We need the lower half of the dry box that holds a pool cleaner's motors, 10,000 a year. It lies under water and must hold 0.5 bar.

Datum: the common axis of two drive shafts, at mid-width; x along the shafts.

- Each shaft leaves through a 22 × 7 mm ball bearing, from x ±137.5 to ±144.5, and two 22 × 7 mm lip seals out to ±160.4. Up to 190 N across the shaft. Slots 29 mm wide in the surrounding walls let the bearing housings through.
- The cover meets it at z 25 on a 2.5 mm O-ring, with 3.5 mm screws.
- It stands on four pillars at x ±146, y ±49, tops at z 20.5, held by 4.2 mm screws.
- Two upright plates, 3 to 3.9 mm thick, carry the motors at x ±106.5; 3 N m each.
- Room: z −28.5 below, y ±56, x ±157 apart from the bearing housings.

The box must stay tight for years, so I choose PBT with 30% glass: stiff, and it takes up little water. The walls are 3 mm. The flat floor is 68 mm wide inside and sees 0.05 × 68² / (2 × 3²) = 13 MPa at 0.5 bar.

Bearing and seals share one straight seat on each side, so they are concentric. A moulded bore would be too rough a fit for seals. The seats are moulded at 21.4 mm and then bored to 21.96.

The 4.5 mm flange has a groove 1.95 mm deep, which squeezes the cord by 22%. Fourteen screws stand outside it, so none of them can leak inward. At 0.5 bar from inside each holds about 80 N. Corner pads reach out to the pillars, also outside the seal.

Pairs of ribs on the long walls form slots for the motor plates, which drop in from above and need no screws through the box.

The model, in CadQuery:

```python
"""Motor box. Here z is measured from the pool's floor: the shafts' axis, the brief's datum, lies at z = 100."""

import math
import cadquery as cq

THICK = 3
DRAFT = 1
PILOT = {2.9: 2.3, 3.5: 2.8, 4.2: 3.3, 4.8: 3.8, 5.5: 4.4}  # thread-forming screws
CLEAR = {2.9: 3.2, 3: 3.4, 3.5: 3.9, 4: 4.5, 4.2: 4.6, 5.5: 6}
MODULE = 2
PINION_T = 17
BRUSH_IDLER_T, STEP_UP_T, BRUSH_T = 17, 31, 13  # teeth of the gears down to the cleaner's brush; they set the height of the shafts
BRUSH_MODULE = 1.5
BRUSH_Z = 33
BRUSH_IDLER_Z = BRUSH_Z + BRUSH_MODULE * (STEP_UP_T + BRUSH_T) / 2
DRIVE_Z = BRUSH_IDLER_Z + MODULE * (BRUSH_IDLER_T + PINION_T) / 2
BOX, BOX_FLANGE = (139, 38, 14), (151, 50.5, 24)  # half length, half width, corner
BOX_FLOOR = 73
BOX_JOINT = 125
FLANGE_T = 4.5
BOX_EAR, EAR_PAD, EAR_R = (146, 49), 30, 5.9
BOX_SCREWS = [(x, s * 46) for x in (-124, -62, 0, 62, 124) for s in (-1, 1)] + [(s * 146, t * 22) for s in (-1, 1) for t in (-1, 1)]
CORD_GROOVE = (3.4, 1.95)
CORD_PATH = (140.3, 39.3, 15.3)
SEAT = 22
SEAT_BOSS = 29
SEAT_BORE, SEAT_CORED = SEAT - 0.04, SEAT - 0.6  # as bored, as moulded
BEARING_X = 137.5
BOX_MOUTH = 160.5
GEARMOTOR_X = 105
MOUNT_X = GEARMOTOR_X + THICK / 2


def slope(angle):
    return math.tan(math.radians(angle))


def four(x, y):
    return [(s * x, t * y) for s in (-1, 1) for t in (-1, 1)]


def each(places, shape):
    """A copy of the shape at each point or location."""
    return cq.Workplane("XY").pushPoints(places).eachpoint(shape)


def post(d, root, tip, draft=DRAFT):
    """A round boss or core pin along z: d across at its tip, wider at its root."""
    base, way = cq.Vector(0, 0, root), cq.Vector(0, 0, math.copysign(1, tip - root))
    high = abs(tip - root)
    if draft:
        return cq.Solid.makeCone(d / 2 + high * slope(draft), d / 2, high, base, way)
    return cq.Solid.makeCylinder(d / 2, high, base, way)


def hole(d, start, end):
    return post(d, start, end, 0)


def pad(w, l, r, root, tip, draft=DRAFT):
    """A rib, block or pocket with corners of radius r: w by l at its tip, wider at its root."""
    high = abs(tip - root)
    more = high * slope(draft)
    outline = cq.Sketch().rect(w + 2 * more, l + 2 * more)
    if r:
        outline = outline.vertices().fillet(r + more)
    base = cq.Plane((0, 0, root), (1, 0, 0), (0, 0, math.copysign(1, tip - root)))
    return cq.Workplane(base).placeSketch(outline).extrude(high, taper=draft)


def tray(half, end, wall=0):
    """A drafted box, 2 * half long, from the joint of the motor box to a floor or roof."""
    end -= math.copysign(wall, end - BOX_JOINT)
    less = wall + abs(end - BOX_JOINT) * slope(DRAFT)
    return (
        pad(2 * (half - less), 2 * (BOX[1] - less), BOX[2] - less, BOX_JOINT, end)
        .faces("<Z" if end < BOX_JOINT else ">Z")
        .edges()
        .fillet(4.5 - wall)
    )


def box_flange(end):
    return pad(2 * BOX_FLANGE[0], 2 * BOX_FLANGE[1], BOX_FLANGE[2], BOX_JOINT, end)


def cord_path(grow=0):
    """The area within the cord's path, as deep as the groove."""
    return pad(
        2 * (CORD_PATH[0] + grow), 2 * (CORD_PATH[1] + grow), CORD_PATH[2] + grow,
        BOX_JOINT, BOX_JOINT - CORD_GROOVE[1], 0,
    )


def seat_holes(bore, floor, mouth):
    """A seat for bearing and seals, with its lead-in."""
    return [hole(bore, floor, mouth + 1), post(SEAT_CORED - 0.2, mouth + 0.1, mouth - 1.9, 20)]


bore = SEAT_BORE

ledge = BOX_JOINT - FLANGE_T
ends = [cq.Plane((0, 0, DRIVE_Z), (0, s, 0), (s, 0, 0)).location for s in (-1, 1)]  # outward along the shafts

case = (
    tray(BOX[0], BOX_FLOOR)
    .union(box_flange(ledge))
    .union(each(BOX_SCREWS, post(7, ledge + 1, ledge - 7)))
    .union(each(four(*[v + EAR_R - EAR_PAD / 2 for v in BOX_EAR]), pad(EAR_PAD, EAR_PAD, EAR_R, BOX_JOINT, ledge)))
    .union(each(ends, post(SEAT_BOSS - 0.8, BOX[0] - 2, BOX_MOUTH)))
    .cut(tray(BOX[0], BOX_FLOOR, THICK))
)

# pairs of ribs take the motor mounts
rib_places = [(x + s * 2.8, y) for x, y in four(MOUNT_X, BOX[1] - 4) for s in (-1, 1)]
ribs = each(rib_places, pad(1.6, 6, 0, BOX_FLOOR + 2, ledge, 0.5))
case = case.union(tray(BOX[0], BOX_FLOOR, 1).intersect(ribs))

case = case.cut(cord_path(CORD_GROOVE[0] / 2).cut(cord_path(-CORD_GROOVE[0] / 2)))
for tool in [*seat_holes(bore, BEARING_X, BOX_MOUTH), hole(SEAT - 4, BOX[0] - 5, BOX[0] + 1)]:
    case = case.cut(each(ends, tool))
case = case.cut(each(BOX_SCREWS, hole(PILOT[3.5], ledge - 8, BOX_JOINT + 1)))
case = case.cut(each(four(*BOX_EAR), hole(CLEAR[4.2], ledge - 1, BOX_JOINT + 1)))

result = case
```
